- Job: hinge the root of a drone's arm between two hub plates and lead the motor wires out of the arm.
- Datum: hinge axis at mid-height; x along the arm, z up. The arm folds 45° toward -y.
- Plates: inner faces at z = ±10, upper one 1.9 mm thick. Hinge post: 6 mm.
- Two disc springs, 12.5 mm outside and 1.3 mm high together, sit under the upper plate.
- Arm tube: 16 mm outside, 14 mm inside, starting at x = 16, with a horizontal 3.1 mm hole through both walls at x = 23. It must neither turn nor pull out.
- An M4 lock screw rises at (15, -13), 6.1 mm above the lower plate.
- Three 2.3 mm wires leave upward through a 9.2 mm wide arc slot, 11.7 mm from the axis.
- A fixed clip begins at x = 31.
- Loads at x = 291: 24.5 N upward, or 24.5 N toward -y.
- Outdoors; 40 a year.

The wires must turn from the tube into a vertical duct beside the hinge. A curved passage like that suits powder-printed PA12, which also needs no mould for 40 pieces.

The body is 19.7 mm high, so it swings freely, and a pocket takes the springs that remove the play. Its end is rounded to 30.4 mm from the axis, which clears the clip by 0.6 mm.

A slit socket with an M3 pinch screw grips the tube. A second M3 screw, in a threaded insert, enters the tube's hole, so the grip need not rely on friction.

The sideways load gives 7.1 N m. At the lock screw, 19.8 mm from the axis, that is 359 N, or 15 MPa over 4 x 6.1 mm. A 9 mm boss surrounds the 4.3 mm hole.

The wire bore is 6.4 mm for a bundle of about 5 mm. Its 8.4 mm chimney ends 1.5 mm above the plate, keeping wires off the metal edge.

The model, in CadQuery:

```python
"""Knuckle. Holds an arm's root, and folds toward -y. A screw in the tube's wall clocks and keeps it, and the pinch takes up the play.

The phase wires leave by a nylon elbow that covers the tube's end, and rise through the plate in a chimney."""

import math

import cadquery as cq

SIDES = (1, -1)
M3_CLEAR = 3.4
NUT_AF = 5.5
INSERT_D = 4
PLATE = 1.9
TUBE_D = 16
TUBE_WALL = 1
HUB_GAP = 20
WIRE_SLOT_R = 11.7
WIRE_BORE = 6.4
WIRE_BEND = 8
CHIMNEY_D, CHIMNEY_TOP = 8.4, HUB_GAP / 2 + PLATE + 1.5  # carries the phase wires through the upper plate
PIN_HOLE = 6.2
SPRING_OD = 12.5
SPRING_FREE = 0.85
SPRING_TRAVEL = 0.2
SPRING_FITTED = SPRING_FREE - SPRING_TRAVEL
SPRING_SEAT = HUB_GAP / 2 - 2 * SPRING_FITTED
LOCK_HOLE = 4.3
LOCK_DEPTH = 7.5
ARM_LOCK, LOCK_BOSS_D = (15, -13), 9  # on the side that the arm folds to
KNUCKLE_W, KNUCKLE_T, KNUCKLE_NOSE, KNUCKLE_SHOULDER, KNUCKLE_END = 20, 19.7, 8, 12, 30.4
ARM_START = 16
CLOCK_AT = 23
CLOCK_BOSS_D = 8.4
CLOCK_SEAT = TUBE_D / 2 - TUBE_WALL + 6  # an M3 x 6 ends flush with the tube's bore
PINCH_AT = (22, 12.5)
PINCH_EAR = 5
PINCH_SEAT = 4.5
PINCH_SLIT = 1.2


def knuckle_head(end):
    """The body with its nose round the hinge post, and the pocket of the disc springs."""
    half = KNUCKLE_W / 2
    corner = math.sqrt(end**2 - half**2)
    pocket = cq.Workplane("XY", origin=(0, 0, SPRING_SEAT)).circle(SPRING_OD / 2 + 0.2).extrude(HUB_GAP)
    return (
        cq.Workplane("XY", origin=(0, 0, -HUB_GAP / 2))
        .moveTo(0, -KNUCKLE_NOSE)
        .lineTo(KNUCKLE_SHOULDER, -half)
        .lineTo(corner, -half)
        .threePointArc((end, 0), (corner, half))  # swings past the clips
        .lineTo(KNUCKLE_SHOULDER, half)
        .lineTo(0, KNUCKLE_NOSE)
        .threePointArc((-KNUCKLE_NOSE, 0), (0, -KNUCKLE_NOSE))
        .close()
        .extrude(KNUCKLE_T)
        .cut(pocket)
        .faces("<Z")
        .workplane(origin=(0, 0, -HUB_GAP / 2))
        .cskHole(PIN_HOLE, PIN_HOLE + 1.2, 90)  # lead-in
    )


def tube_socket(d, start, end):
    """A blind bore along x, with a lead-in."""
    return (
        cq.Workplane("XY")
        .polyline([
            (start - 2, 0), (start - 2, d / 2 - 3), (start, d / 2 - 3),  # blunts the elbow's lip
            (start, d / 2), (end - 1.2, d / 2), (end + 1.2, d / 2 + 1.2), (end + 1.2, 0),
        ])
        .close()
        .revolve(360, (0, 0, 0), (1, 0, 0))
    )


ear_x, ear_y = PINCH_AT
elbow_z = WIRE_BEND - 1

ear = (
    cq.Workplane("XY", origin=(ear_x, ear_y / 2, -HUB_GAP / 2))
    .slot2D(ear_y + 2 * PINCH_EAR, 2 * PINCH_EAR, 90)
    .extrude(KNUCKLE_T)
)
lock_boss = (
    cq.Workplane("XY", origin=(ARM_LOCK[0], -KNUCKLE_W / 2, -HUB_GAP / 2))
    .slot2D(2 * (-ARM_LOCK[1] - KNUCKLE_W / 2) + LOCK_BOSS_D, LOCK_BOSS_D, 90)
    .extrude(LOCK_DEPTH + 1.5)
)
clock_boss = cq.Workplane("XZ", origin=(CLOCK_AT, 0, 0)).circle(CLOCK_BOSS_D / 2).extrude(CLOCK_SEAT)

wire_plane = cq.Workplane("XY", origin=(WIRE_SLOT_R, 0, elbow_z))
chimney = wire_plane.circle(CHIMNEY_D / 2).extrude(CHIMNEY_TOP - elbow_z)
wire_bore = wire_plane.circle(WIRE_BORE / 2).extrude(CHIMNEY_TOP)

knuckle = (
    knuckle_head(KNUCKLE_END)
    .union(ear)
    .union(lock_boss)
    .union(clock_boss)
    .union(chimney)
    .cut(wire_bore)
    .edges(">Z")
    .fillet(0.4)
)

elbow = (
    cq.Workplane("XY", origin=(WIRE_SLOT_R, 0, elbow_z))
    .circle(WIRE_BORE / 2)
    .revolve(90, (WIRE_BEND, 0, 0), (WIRE_BEND, -1, 0))
)
knuckle = knuckle.cut(elbow).cut(tube_socket(TUBE_D, ARM_START, KNUCKLE_END))

# the slit runs back past the socket's floor, which lets the ears close
slit = cq.Workplane("XY", origin=(WIRE_SLOT_R, 0, 0)).box(
    KNUCKLE_END, KNUCKLE_W, PINCH_SLIT, centered=(False, False, True)
)
pinch_hole = cq.Workplane("XY", origin=(ear_x, ear_y, 0)).circle(M3_CLEAR / 2).extrude(HUB_GAP / 2, both=True)
knuckle = knuckle.cut(slit).cut(pinch_hole)
for s in SIDES:
    seat = (
        cq.Workplane("XY", origin=(ear_x, ear_y, s * PINCH_SEAT))
        .polygon(6, (NUT_AF + 0.3) / math.cos(math.pi / 6))
        .extrude(s * HUB_GAP)
    )
    knuckle = knuckle.cut(seat)  # takes the nut or the head

clock_hole = cq.Workplane("XZ", origin=(CLOCK_AT, 0, 0)).circle(INSERT_D / 2).extrude(CLOCK_SEAT)
knuckle = (
    knuckle.cut(clock_hole)
    .faces("<Z")
    .workplane(origin=(*ARM_LOCK, -HUB_GAP / 2))
    .cskHole(LOCK_HOLE, LOCK_HOLE + 1, 90, LOCK_DEPTH)  # takes a lock screw's tip, with a lead-in
)

result = knuckle
```
